The removable top of a rolling TV stand spans two 25 mm posts, 825 mm between axes, and carries the television on a horizontal bar whose axis is 268 mm above the post ends. A 21.3 mm pin stands 70 mm out of each post, with an M6 thread 30 mm up on the screen side. Two hooks, 32 mm wide with 26 mm throats, hang on the bar anywhere from 100 to 600 mm apart, each pulling 245 N down and 156 N towards the screen; nothing may yield at 1.5 times that. A second 25 mm bar will be welded between the sides, 160 mm below the first. The yearly number is 20,000.

Bar and sides are one tube with two bends, so no weld lies in the hooks' path. The 26 mm throats suit a 25 mm tube, and a 1.5 mm wall gives the 22 mm bore that slides over the pins.

The bends have a 55 mm radius, which leaves the bar straight to 357 mm from the middle; the outermost hook edge is at 316 mm. Three 20 × 8 mm oblong holes go through the bar from front to back.

With the hooks 100 mm apart and the ends taken as free to turn, stress beside an oblong reaches about 220 MPa. At 1.5 times the load that is 330 MPa, so the tube is S355.

Each end has a 7 mm hole for the M6 screw, 30 mm up, and a 0.5 mm chamfer outside at the visible seam. The tube is bent on a mandrel.

The model, in FreeCAD:

```python
"""Top bow. The origin is the middle of the bar's axis, 268 mm above the post ends; +Y is the screen side."""

import math

import FreeCAD as App
import Part
from FreeCAD import Vector

TUBE, BEND_R = 25, 55
POST_WALL = 1.5  # wall of the bow, the second bar and the posts, which take the television's overhang
SIDE_X = 412.5
SEAM_Z = 815
TOP_Z = 1083
OBLONG, OBLONG_X = (20, 8), (-240, -52, 240)
SEAM_EDGE = 0.5
LOCK_HOLE = 7
LOCK_UP = 30

drop = SEAM_Z - TOP_Z

bend_x = SIDE_X - BEND_R
mid = BEND_R * math.sqrt(0.5)

path = Part.Wire([
    Part.LineSegment(Vector(-SIDE_X, 0, drop), Vector(-SIDE_X, 0, -BEND_R)).toShape(),
    Part.Arc(
        Vector(-SIDE_X, 0, -BEND_R),
        Vector(-bend_x - mid, 0, -BEND_R + mid),
        Vector(-bend_x, 0, 0),
    ).toShape(),
    Part.LineSegment(Vector(-bend_x, 0, 0), Vector(bend_x, 0, 0)).toShape(),
    Part.Arc(
        Vector(bend_x, 0, 0),
        Vector(bend_x + mid, 0, -BEND_R + mid),
        Vector(SIDE_X, 0, -BEND_R),
    ).toShape(),
    Part.LineSegment(Vector(SIDE_X, 0, -BEND_R), Vector(SIDE_X, 0, drop)).toShape(),
])


def sweep_round(radius):
    profile = Part.Wire([Part.makeCircle(radius, Vector(-SIDE_X, 0, drop))])
    return path.makePipeShell([profile], True, False)


bow = sweep_round(TUBE / 2)
seam_edges = [e for e in bow.Edges if abs(e.CenterOfMass.z - drop) < 1e-3]
bow = bow.makeChamfer(SEAM_EDGE, seam_edges)
bow = bow.cut(sweep_round(TUBE / 2 - POST_WALL))


def oblong_hole(x):
    length, width = OBLONG
    r = width / 2
    s = length / 2 - r
    y = -TUBE
    outline = Part.Wire([
        Part.LineSegment(Vector(x - s, y, -r), Vector(x + s, y, -r)).toShape(),
        Part.Arc(Vector(x + s, y, -r), Vector(x + s + r, y, 0), Vector(x + s, y, r)).toShape(),
        Part.LineSegment(Vector(x + s, y, r), Vector(x - s, y, r)).toShape(),
        Part.Arc(Vector(x - s, y, r), Vector(x - s - r, y, 0), Vector(x - s, y, -r)).toShape(),
    ])
    return Part.Face(outline).extrude(Vector(0, 2 * TUBE, 0))


oblong_holes = [oblong_hole(x) for x in OBLONG_X]
lock_holes = [
    Part.makeCylinder(LOCK_HOLE / 2, TUBE, Vector(x, 0, drop + LOCK_UP), Vector(0, 1, 0))
    for x in (-SIDE_X, SIDE_X)
]

result = bow.cut(oblong_holes + lock_holes)
Part.show(result)
```
